Design the lid over the dust bin of a robot vacuum cleaner. It is the largest visible face, glossy, and opens by 100° with one finger.

Origin on the robot's axis at deck height, tail +y. The lid's top is 5 mm up. A ring of inner radius 130.5 surrounds it; the fixed panel in front ends at y = -72.5. At the tail, a finger hollow begins at y = 124 and is 45 mm wide.

Two hinge arms, 20 mm wide at x = ±27, offer flat feet from y = -71 to -55, at a height of 2.5 mm. They turn about a line at y = -84.5, 0.5 mm below the deck. A 6 x 3 mm magnet sits in the deck at (0, 112), 0.6 mm below its face.

The deck has a 150 x 103 mm opening for the bin, centred at y = 16. The bin's flat cover is 4.4 mm below the deck and free at (±40, -26). A seal pushes the bin up with about 3 N, and the lid must hold it down. The bin's handle ears rise 0.5 mm above the deck at (±60, 16).

Hands press on top with up to 50 N. Volume: 100,000 a year.

A plate 2.5 mm thick and 260 mm wide is floppy by itself, so the underside does the work. Moulded ABS gives gloss outside and ribs inside in one shot.

Two curved ribs near the edge stand on the deck. They leave 24° open at the tail for fingers. A grid of 1.4 mm ribs ends 0.5 mm above the deck: under a hard push the lid sags that far, then the grid rests on the deck round the bin's opening.

Two longer ribs at (±40, -26) reach down to 0.1 mm above the bin's cover and keep the bin on its seal. Under a hard push they touch first, and press the cover some 0.4 mm into the foam under its rim before the grid lands. Pairs of short ribs, 20.2 mm apart, locate the hinge arms while they are welded on.

A boss at (0, 112) holds a second magnet about 0.8 mm from the one in the deck. I expect some 4 N, to be tested; it holds the lid shut and a finger still lifts it.

The part in build123d (millimetres):

```python
"""Lid. z counts from the floor: the deck lies at z = 71."""

from math import radians, tan
from build123d import *

def pairs(*places):
    """Each place on the left and on the right."""
    return [(side * x, y) for x, y in places for side in SIDES]


def lean(height, draft=1.0):
    return height * tan(radians(draft))


SIDES = (1, -1)
TAIL = 90
SHELL = 2.5
THIN = 1.8
DRAFT = 1.0
RIB_DRAFT = 0.6
HEIGHT = 79
TOP_Z = 76
DECK_Z = 71
TOP_UNDER = TOP_Z - SHELL
LID_R, SEAM_Y, SEAM_GAP = 130, -72, 1
MOUTH_Y = -19
HINGE_X = 27
HINGE_Y = -84.5
HINGE_W = 20
MAGNET_Y = 112
MAGNET_D = 6
MAGNET_H = 3
BIN = (145, 102, 43.8)
BIN_Z = 19
GASKET_GAP = 2
COVER_Z = BIN_Z + BIN[2] + GASKET_GAP


def oblong(w, d, r=0):
    with BuildSketch() as s:
        RectangleRounded(w, d, r) if r else Rectangle(w, d)
    return s.sketch


def disc(d):
    with BuildSketch() as s:
        Circle(d / 2)
    return s.sketch


def outline(*corners):
    """A polygon; a third number rounds that corner."""
    with BuildSketch() as s:
        Polygon(*(c[:2] for c in corners), align=None)
        for x, y, r in (c for c in corners if len(c) > 2):
            fillet(s.vertices().sort_by_distance((x, y, 0))[0], r)
    return s.sketch


def section(*corners, start=0):
    """A half section (radius, height) to revolve about z from the bearing start."""
    return Rot(0, 0, start) * (Plane.XZ * outline(*corners))


def drafted(sketch, z0, z1, at=((0, 0),), draft=DRAFT):
    """The sketch extruded from z0 to z1, up or down, narrowing on its way; one at each place (x, y) or (x, y, turn)."""
    face = sketch.face()
    face, way = face if face.normal_at().Z > 0 else -face, (0, 0, abs(z1 - z0))
    solid = Solid.extrude_taper(face, way, draft) if draft else Solid.extrude(face, way)
    solid = solid if (z1 > z0) == (solid.center().Z > 0) else solid.mirror(Plane.XY)
    return [Location((x, y, z0), (0, 0, sum(turn))) * solid for x, y, *turn in at]


def stand(sketch, z0, z1, at=((0, 0),), draft=DRAFT):
    add(drafted(sketch, z0, z1, at, draft))


def bore(d, z0, z1, at=((0, 0),), lead=0.0, draft=0.0):
    """Holes from z0 to z1, with a lead-in chamfer at z0."""
    way, r = 1 if z1 > z0 else -1, d / 2
    mouth = [(r + lead, z0), (r, z0 + way * lead)] if lead else [(r, z0)]
    tool = Solid.revolve(section((0, z0), *mouth, (r - lean(abs(z1 - z0), draft), z1), (0, z1)).face(), 360, Axis.Z)
    add([Pos(x, y) * tool for x, y in at], mode=Mode.SUBTRACT)


def brick(x0, x1, y0, y1, z0, z1):
    return Solid.make_box(abs(x1 - x0), abs(y1 - y0), abs(z1 - z0), Plane((min(x0, x1), min(y0, y1), min(z0, z1))))


def top_plate(way):
    """The lid's (1) or the front panel's (-1) share of the flat top."""
    with BuildPart() as p:
        stand(disc(2 * LID_R), TOP_UNDER, TOP_Z)
        add(brick(-140, 140, SEAM_Y + way * SEAM_GAP / 2, way * 140, 0, HEIGHT), mode=Mode.INTERSECT)
        chamfer(p.edges().group_by(Axis.Z)[-1], 0.45)
    return p.part


def edge_rib(arc, middle):
    """The rib under the top's edge, which stands on the deck."""
    revolve(section((LID_R - 4.8, TOP_UNDER), (LID_R - 3.2, TOP_UNDER), (LID_R - 3.3, DECK_Z), (LID_R - 4.7, DECK_Z), start=middle - arc / 2), Axis.Z, arc)


with BuildPart() as p:
    add(top_plate(1))
    for side in SIDES:  # open at the scoop
        edge_rib(104, TAIL + side * 64)
    stand(oblong(1.4, 130), TOP_UNDER, DECK_Z + 0.5, pairs((40, 22), (80, 12)), 0)
    stand(oblong(200, 1.4), TOP_UNDER, DECK_Z + 0.5, [(0, -48), (0, 74)], 0)
    stand(oblong(1.4, 12), TOP_UNDER, DECK_Z + 0.5, pairs(*((HINGE_X + side * (HINGE_W / 2 + 0.8), HINGE_Y + 23) for side in SIDES)), 0)  # locate the hinge arms
    stand(oblong(1.6, 8), TOP_UNDER, COVER_Z + THIN + 0.1, pairs((40, MOUTH_Y - 7)), RIB_DRAFT)  # keep the bin down on its seal
    stand(disc(MAGNET_D + 3), TOP_UNDER, DECK_Z + 0.1, [(0, MAGNET_Y)])
    bore(MAGNET_D + 0.1, DECK_Z + 0.1, DECK_Z + 0.2 + MAGNET_H, [(0, MAGNET_Y)], 0.3)

result = p.part
```
